- Job: inner guide of an exhaust slip joint; the next pipe slides over it.
- Datum: small end of the sleeve that holds it, z with the gas.
- Sleeve: bore grows from 54.11 mm at z = 0 to 56.9 mm at z = 9, then stays straight to z = 28. Its mouth is at z = 55. The ring is fixed in it for good.
- Next pipe: bore 57.03 mm at its thickest wall; its end comes to rest at z = 32.4 mm, and at least 30 mm of it must lie over the ring.
- Clear passage for gas: at least 50 mm.
- The header is made of 304 tube, 57.15 x 1.6 mm, which is in stock.
- Gas at 850 °C; 6,000 rings a year.

The stock tube is only 0.12 mm too large for the next pipe, so I turn the ring from it. Taking the outside down to 56.7 mm gives 0.33 mm of play in the next pipe and 0.2 mm in the sleeve's seat. The wall is still 1.375 mm, and the bore stays at 53.95 mm.

The ring is 58 mm long. Its rear edge lies at z = 8.5 mm, where the sleeve's swell lets it go less than 1 mm deeper, so its front is at 66.5 mm and the next pipe covers 34 mm of it. It is welded at the rear edge, from the sleeve's small end; a bead anywhere further forward could foul the sliding pipe.

Both ends have a 0.5 mm chamfer, one to enter the sleeve and one to lead the next pipe on. The front edge has six notches, 3.2 mm wide and 9 mm long, all within the 11.5 mm that projects from the sleeve. With a thinner-walled next pipe the play grows, and the sleeve has to do the guiding.

The model, in FreeCAD:

```python
"""Outlet ring. Here z = 0 is its rear edge, 8.5 mm in from the sleeve's small end; z runs with the gas."""

import FreeCAD as App
import Part
from FreeCAD import Vector

TUBE_D = 57.15
TUBE_R = TUBE_D / 2
WALL = 1.6
RING_D = 56.7
RING_L, RING_CHAMFER = 58, 0.5  # it stops on the sleeve's swell
NOTCH_W = 3.2
NOTCH_L = 9
NOTCHES = 6

ring = Part.makeCylinder(RING_D / 2, RING_L)
rims = [e for e in ring.Edges if isinstance(e.Curve, Part.Circle)]
ring = ring.makeChamfer(RING_CHAMFER, rims)
ring = ring.cut(Part.makeCylinder(TUBE_R - WALL, RING_L))

notch = Part.makeBox(
    4 * WALL, NOTCH_W, NOTCH_L, Vector(TUBE_R - 2 * WALL, -NOTCH_W / 2, RING_L - NOTCH_L)
)
notches = [
    notch.rotated(Vector(0, 0, 0), Vector(0, 0, 1), i * 360 / NOTCHES) for i in range(NOTCHES)
]

result = ring.cut(notches)
Part.show(result)
```
